We need the cover that closes a small robot's torso and holds its neck drive. Datum: neck axis at the torso's rim, z up, front −y; mm. The torso is 84 across, 80.8 inside. Four 6 mm sockets at x ±15.5, y −29.5 and 28, end at z −20.3, with 2.4 mm holes open from below. An SG90 servo stands shaft up on the axis, case y −16.6 to 6; its flange top is at z −2.2, its gear cover ends at z 6.1. It stalls at 0.18 N m. The head's rim, radius 32.2, turns at z 6.6. Leads, 13.5 by 3.3, rise at y 19; their largest plug is 7.9 by 6.4. The shoulder servos' inner ends, x ±14.4, y −16.6 to 6, top z −3.4, mustn't rock. Clamps reach x ±38 at y 6.2 to 11.8, z −0.7; their screws, z 1. Indoors; 100 a year.

The head turns just over this cover, so its top is flat, and that face lies on the printer's bed. Everything inside then grows up from a 1.6 mm roof, in PLA.

A spigot of 40.2 mm radius enters the torso by 2.4 mm and centres the lid with 0.2 mm of play. The four posts needn't centre it too. They are 5.2 mm thick, which leaves 0.4 mm all round so that all enter at once, and they widen to 8.4 mm at the roof. Tapping screws from below hold them. At about 32 mm radius they share 0.18 / 0.032 = 5.6 N when the neck stalls.

Two more posts flank the servo's case and take its flange screws. A stepped rib lies 0.2 mm over and behind each shoulder servo's end. The 21 by 9 mm slot passes the plugs, and its edges are chamfered for the leads. Two gaps in the spigot clear the clamps.

The model, in build123d:

```python
"""Lid."""

from functools import cache
from build123d import *

LEFT, RIGHT = 1, -1
SIDES = (LEFT, RIGHT)
BODY_R, WALL = 42, 1.6
INNER_R = BODY_R - WALL
PLAY = 0.2  # on each side, between a print and what it takes
LEAD_IN = 0.4
PILOT_D = 1.6
LONG_SCREW = 8
SERVO_L, SERVO_W, SERVO_H, SERVO_END = 22.6, 12.2, 22.7, 6
COVER_D, COVER_H, IDLER_D, IDLER_X = 11.6, 4, 5.6, 6
FLANGE_T = 2.5
FLANGE_DROP = 4.3
FLANGE_PITCH = 27.8
SERVO_FAR = SERVO_L - SERVO_END
SERVO_MID = SERVO_L / 2 - SERVO_END
SERVO_BASE = -COVER_H - SERVO_H
FLANGE_TOP = -COVER_H - FLANGE_DROP
FLANGE_UNDER = FLANGE_TOP - FLANGE_T
FLANGE_HOLES = (SERVO_MID - FLANGE_PITCH / 2, SERVO_MID + FLANGE_PITCH / 2)
SHOULDER_Z = -9.5
SHOULDER_X = 41.1
SEAT_Z = -2.9
CLAMP_AT = (35.6, 9)
CLAMP_W = 5.6
LID_POSTS, LID_TUBE_D, LID_SOCKET = [(x, y) for x in (15.5, -15.5) for y in (-29.5, 28)], 8.4, 1.5
LID_H, LID_TOP_R, LID_BULGE = 6.1, 36.4, 12
SPIGOT_H, SPIGOT_T = 2.4, 1.2
LID_POST_Z = -20.3
LID_POST_D = 5.2
LID_SLOT, LID_SLOT_Y = (21, 9), 19
NECK_SERVO = Plane((0, 0, LID_H), (0, -1, 0), (0, 0, 1)).location
CLAMP = {s: Location((s * CLAMP_AT[0], CLAMP_AT[1], SEAT_Z), (0, 0, 90 - s * 90)) for s in SIDES}


def both(half):
    return (-half, half)


def block(xs, ys, zs, mode=Mode.ADD):
    """A box between two values of x, of y and of z."""
    with Locations(tuple(sum(span) / 2 for span in (xs, ys, zs))):
        Box(*(abs(b - a) for a, b in (xs, ys, zs)), mode=mode)


def rounded_outline(corners, plane=Plane.XY):
    """A sketch through corners (u, v) or (u, v, radius)."""
    with BuildSketch(plane) as sketch:
        with BuildLine():
            Polyline(*[c[:2] for c in corners], close=True)
        make_face()
        for u, v, radius in (c for c in corners if len(c) == 3):
            fillet(sketch.vertices().sort_by_distance((u, v, 0))[0], radius)
    return sketch.sketch


def lead_way(outline, zs):
    """A way for leads through a wall between two values of z, with both edges chamfered. outline(grow, z) gives its section."""
    low, high = zs
    with BuildPart() as way_through:
        loft([outline(grow, z) for grow, z in ((LEAD_IN, low), (0, low + LEAD_IN), (0, high - LEAD_IN), (LEAD_IN, high))], ruled=True)
    return way_through.part


def slot_outline(y, size, z):
    with BuildSketch(Plane.XY.offset(z)) as sketch, Locations((0, y)):
        RectangleRounded(*size, min(size) / 5)
    return sketch.sketch


@cache
def pilot(depth):
    """A pilot hole for a tapping screw, from z = 0 down, with its lead-in."""
    r = PILOT_D / 2
    with BuildPart() as hole:
        revolve(rounded_outline([(0, 0), (0, -depth), (r, -depth), (r, -LEAD_IN), (r + LEAD_IN, 0)], Plane.XZ), Axis.Z)
    return hole.part


def cover_outline(play, z):
    """The servo's gear cover."""
    with BuildSketch(Plane.XY.offset(z)) as sketch:
        Circle(COVER_D / 2 + play)
        SlotCenterPoint((IDLER_X / 2, 0), (IDLER_X, 0), IDLER_D + 2 * play)
    return sketch.sketch


@cache
def cover_room(height):
    """The way for a servo's gear cover through a wall."""
    with BuildPart() as room:
        extrude(cover_outline(PLAY, -COVER_H - 1), height + 1)
    return room.part


@cache
def flange_posts(height):
    """Two posts that a servo's flange is screwed to; they flank the case and locate it."""
    with BuildPart() as posts:
        for hole, end, out in zip(FLANGE_HOLES, (-SERVO_END, SERVO_FAR), (-1, 1)):
            block((end + out * PLAY, hole + out * 2.4), both(4), (FLANGE_TOP, FLANGE_TOP + height))
        chamfer(posts.faces().filter_by(Plane.XY).group_by(Axis.Z)[0].edges().filter_by(Axis.Y), LEAD_IN)
    return posts.part


def flange_screws(servo, joint):
    """Where the screws bear on a servo's flange. An ankle takes one, from the shaft's side; a shoulder has a clamp in their place."""
    if joint == "ankle":
        return [servo * Pos(FLANGE_HOLES[1], 0, FLANGE_TOP)]
    return [servo * Location((x, 0, FLANGE_UNDER), (180, 0, 0)) for x in FLANGE_HOLES if joint != "shoulder"]


def flange_pilots(servo, joint):
    for place in flange_screws(servo, joint):
        add(place * Pos(0, 0, -FLANGE_T) * pilot(LONG_SCREW - FLANGE_T + 0.8), mode=Mode.SUBTRACT)


spigot_r, roof_z = INNER_R - PLAY, LID_H - WALL
with BuildPart() as lid:
    with BuildSketch(Plane.XZ):
        with BuildLine():
            RadiusArc((BODY_R - 0.2, 0.3), (LID_TOP_R, LID_H), -LID_BULGE)
            Polyline((LID_TOP_R, LID_H), (0, LID_H), (0, roof_z), (LID_TOP_R - 0.5, roof_z), (spigot_r - SPIGOT_T, 1), (spigot_r - SPIGOT_T, -SPIGOT_H),
                     (spigot_r - LEAD_IN, -SPIGOT_H), (spigot_r, LEAD_IN - SPIGOT_H), (spigot_r, 0), (BODY_R - 0.5, 0), (BODY_R - 0.2, 0.3))
        make_face()
    revolve(axis=Axis.Z)
    # The neck servo hangs from two posts
    add(NECK_SERVO * flange_posts(FLANGE_DROP + COVER_H - 1))
    add(NECK_SERVO * cover_room(COVER_H + 1), mode=Mode.SUBTRACT)
    flange_pilots(NECK_SERVO, "neck")
    # A stepped rib lies over and behind the free end of each shoulder servo
    back, top = SHOULDER_X + SERVO_BASE - PLAY, SHOULDER_Z + SERVO_W / 2 + PLAY
    for s in SIDES:
        rib = [(back - 2.4, roof_z), (back - 2.4, top - 5), (back - 0.8, top - 5), (back, top - 4), (back, top), (back + 4, top), (back + 4, roof_z)]
        extrude(rounded_outline([(s * x, z) for x, z in rib], Plane.XZ.offset(SERVO_FAR - 5)), 1.2, both=True)
    # Four tapered posts clock the lid and take its screws
    r, tip = LID_POST_D / 2, LID_POST_Z
    post = revolve(rounded_outline([(0, tip), (r - LEAD_IN, tip), (r, tip + LEAD_IN), (r, tip + 2 * LID_SOCKET), (LID_TUBE_D / 2, roof_z + 0.4), (0, roof_z + 0.4)],
                                   Plane.XZ), Axis.Z, mode=Mode.PRIVATE)
    for x, y in LID_POSTS:
        add(Pos(x, y) * post)
        add(Location((x, y, tip), (180, 0, 0)) * pilot(LONG_SCREW - 1), mode=Mode.SUBTRACT)
    # Way for the leads, and two gaps in the spigot for the servo clamps
    add(lead_way(lambda grow, z: slot_outline(LID_SLOT_Y, [size + 2 * grow for size in LID_SLOT], z), (roof_z, LID_H)), mode=Mode.SUBTRACT)
    for s in SIDES:
        with Locations(CLAMP[s]):
            block((0, BODY_R - CLAMP_AT[0]), both(CLAMP_W / 2 + 1), (0, -SEAT_Z), Mode.SUBTRACT)

result = lid.part
```
